The lens of a toy quadcopter's camera looks out through a trim plate that hides the module round it. The plate sits in a recess 12.5 x 6.4 mm at its mouth and 1.1 mm deep, with mouth corners of 1.25 mm radius and sides that close inward at 25°, and should finish flush. The recess floor has two pockets for the plate's gate, 1.6 mm across and 0.5 mm deep, 4.5 mm to the left and right of the lens's centre.

The lens is 3.2 mm across, centred in the recess. It stands 0.95 mm above the recess floor and sees 120°, and no edge may show in the picture. The plate is the first thing a buyer looks at, so it should read as dark glass and keep its looks when fingers rub it. Yearly need: 300,000.

Gloss black polycarbonate, moulded against polished steel, gives the look of glass without a coating that could rub off. It scratches more easily than acrylic, but a thin plate on the nose has to be tough.

The front face is 12.4 x 6.3 mm, which leaves 0.05 mm all round, and the plate is 1.1 mm thick to finish flush. Its edge slopes 25° to match the recess, which guides it to within 0.05 mm of the centre. Nothing grips it there, so it is glued to the recess floor, with the glue kept away from the lens. The gate is on the back, 4.5 mm to one side of the lens's centre. What trimming leaves of it, up to 0.5 mm, stands in a pocket, whichever way round the plate goes in.

The lens hole is 3.3 mm, 0.05 mm clear a side. Toward the front it flares at 120° to 4.2 mm. The lens's crown is only 0.15 mm below the front face, and the flare has the same angle as the view. Carried back, the flare's cone meets the lens's axis 2.1 / tan 60° = 1.21 mm behind the front face. So the hole's edge stays out of the picture if the outermost rays of the view cross the axis no more than 1 mm behind the crown, which is to be checked on the camera maker's drawing. Above and below the flare 1 mm of plate is left.

CAD program (FreeCAD, mm):

```python
"""Faceplate."""

import math
import FreeCAD as App
import Part
from FreeCAD import Vector

GAP = 0.05  # between mouldings that close on each other
PLATE_W, PLATE_H, PLATE_T, PLATE_CORNER, LENS_D = 12.4, 6.3, 1.1, 1.2, 3.2
PLATE_BEVEL = 25  # degrees by which its edge slopes, as the recess's sides do


def rounded_rectangle(w, h, r, z):
    x, y = w / 2, h / 2
    up = Vector(0, 0, 1)
    return Part.Wire([
        Part.makeLine(Vector(-x + r, -y, z), Vector(x - r, -y, z)),
        Part.makeCircle(r, Vector(x - r, -y + r, z), up, 270, 360),
        Part.makeLine(Vector(x, -y + r, z), Vector(x, y - r, z)),
        Part.makeCircle(r, Vector(x - r, y - r, z), up, 0, 90),
        Part.makeLine(Vector(x - r, y, z), Vector(-x + r, y, z)),
        Part.makeCircle(r, Vector(-x + r, y - r, z), up, 90, 180),
        Part.makeLine(Vector(-x, y - r, z), Vector(-x, -y + r, z)),
        Part.makeCircle(r, Vector(-x + r, -y + r, z), up, 180, 270),
    ])


def make_faceplate():
    inset = PLATE_T * math.tan(math.radians(PLATE_BEVEL))
    back = rounded_rectangle(PLATE_W - 2 * inset, PLATE_H - 2 * inset, PLATE_CORNER - inset, 0)
    front = rounded_rectangle(PLATE_W, PLATE_H, PLATE_CORNER, PLATE_T)
    plate = Part.makeLoft([back, front], True, True)

    hole = Part.makeCylinder(LENS_D / 2 + GAP, PLATE_T + 2, Vector(0, 0, -1))
    sink_r = LENS_D / 2 + 0.5
    sink = Part.makeCone(sink_r, 0, sink_r / math.tan(math.radians(120 / 2)),
                         Vector(0, 0, PLATE_T), Vector(0, 0, -1))  # flares at the angle of the view
    return plate.cut(hole).cut(sink)


result = make_faceplate()
Part.show(result)
```
